Under the middle of a sideboard, a front and a rear leg must be tied together and the floor above them held up. The flat backs of the legs face each other 384.8 mm apart; each is 61 mm wide, 50 mm high and only 17 mm thick there. The 18 mm cabinet floor lies on their tops and carries a 25 mm upright right above this piece. Half the weight of the full cabinet, about 1650 N, comes down here, spread along the length. Nothing may hang below the legs' square parts, to leave room for cleaning. Each cabinet has one, so 300 a year are made.

A planed beech bar fills the height, 50 mm, and matches the upright above at 25 mm wide. Under 1650 N spread over 384.8 mm the bending moment is 79 N m, and the stress 79,000 / (25 × 50² / 6) = 7.6 N/mm². At the screw holes it is about 8 N/mm², low for beech. The bar bends 0.4 mm.

Two 8 mm dowels in each end, 24 mm apart, join it to the legs. They are set off centre in their length: the holes go 22.5 mm into the rail and 13.5 mm into the 17 mm leg, so they don't break through. At 825 N per end they see about 8 N/mm² in shear.

Two countersunk holes, 70 mm either side of the middle, take 4 by 65 mm screws up into the floor and leave 3 mm of it. The piece stays unfinished, as it is out of sight.

CAD program (CadQuery, mm):

```python
"""Centre rail."""

import cadquery as cq

DEPTH = 508
VENEER = 0.6
RAIL_H = 50
LEG = 61
CROSS_T = 25
DOWEL_D, DOWEL_L, DOWEL_FACE = 8, 35, 13  # where a dowel enters a board's face, it goes 13 deep
DOWEL_PAIR = 24
BASE_SCREW = (4, 65)
CLEARANCE = {3.5: 4, 4: 4.5}  # drills, by the screw's diameter
BASE_SCREW_Y = 70
CROSS_L = DEPTH - 2 * (VENEER + LEG)
SHIFT = DOWEL_L / 2 - DOWEL_FACE
PAIR = [(0, -DOWEL_PAIR / 2), (0, DOWEL_PAIR / 2)]
DOWEL_HOLE = DOWEL_L / 2 + 0.5 + SHIFT

result = (
    cq.Workplane("XY")
    .box(CROSS_T, CROSS_L, RAIL_H)
    .faces(">Y").workplane(origin=(0, 0, 0))
    .pushPoints(PAIR)
    .hole(DOWEL_D, DOWEL_HOLE)
    .faces("<Y").workplane(origin=(0, 0, 0))
    .pushPoints(PAIR)
    .hole(DOWEL_D, DOWEL_HOLE)
    .faces("<Z").workplane(origin=(0, 0, 0))
    .pushPoints([(0, -BASE_SCREW_Y), (0, BASE_SCREW_Y)])
    .cskHole(CLEARANCE[BASE_SCREW[0]], 2 * BASE_SCREW[0], 90)
)
```
